Design the service brake's disc for the quad, one at each wheel.

Datum is the outer face of the hub's flange, on the wheel's axis. A pilot of 60 mm diameter stands out of this face and also centres the wheel. Four M10 wheel bolts on a 110 mm circle pass through and clamp the wheel's pad, 136 mm in diameter, against the flange. The caliper is bought: its slot is 4.6 mm wide, starts at the flange face less 0.3 mm, and clears a radius of 98 mm. The pads work outside a radius of 70 mm.

A laden quad of 500 kg stops from 30 km/h at 0.7 g, which asks about 260 N m of each disc. It wades in salt water and sand, then stands for weeks. 80 a year.

Heat first: 500 kg at 8.3 m/s is 17 kJ. A quarter of that in a disc of 0.75 kg warms it by some 12 K, so a plain plate is enough and nothing has to be ventilated. The caliper's slot then sets 4 mm, with 0.3 mm free on each side.

The outside is 190 mm, 3 mm inside the caliper's clearance. The 60.4 mm bore drops over the pilot, and four 10.5 mm holes let the wheel bolts clamp the disc between flange and wheel. Twenty-four 7 mm holes, in two staggered rings at radii of 77 and 87 mm, let water and sand out from under the pads.

I take stainless steel 420: it hardens enough for pads, and rusts far less than plain steel. Salt left on it for weeks still pits it, so the discs must be rinsed with fresh water before the quad stands, and looked over for pits before it drives again. One laser cut from 5 mm sheet gives the outline and all holes. The disc is then hardened, tempered flat between plates to some 35 HRC and ground on both faces to 4 mm, as the heat warps it and the slot leaves only 0.3 mm on each side.

CAD program (CadQuery, mm):

```python
"""Brake disc."""

import cadquery as cq

WHEEL_PCD = 110
DISC_D = 190
DISC_T = 4
PILOT_D = 60

result = (
    cq.Workplane("XY")
    .circle(DISC_D / 2)
    .circle((PILOT_D + 0.4) / 2)
    .extrude(DISC_T)
    .faces(">Z").workplane()
    .polarArray(WHEEL_PCD / 2, 45, 360, 4)
    .hole(10.5)
    .faces(">Z").workplane()
    .polarArray(77, 0, 360, 12)
    .hole(7)
    .faces(">Z").workplane()
    .polarArray(87, 15, 360, 12)
    .hole(7)
)
```
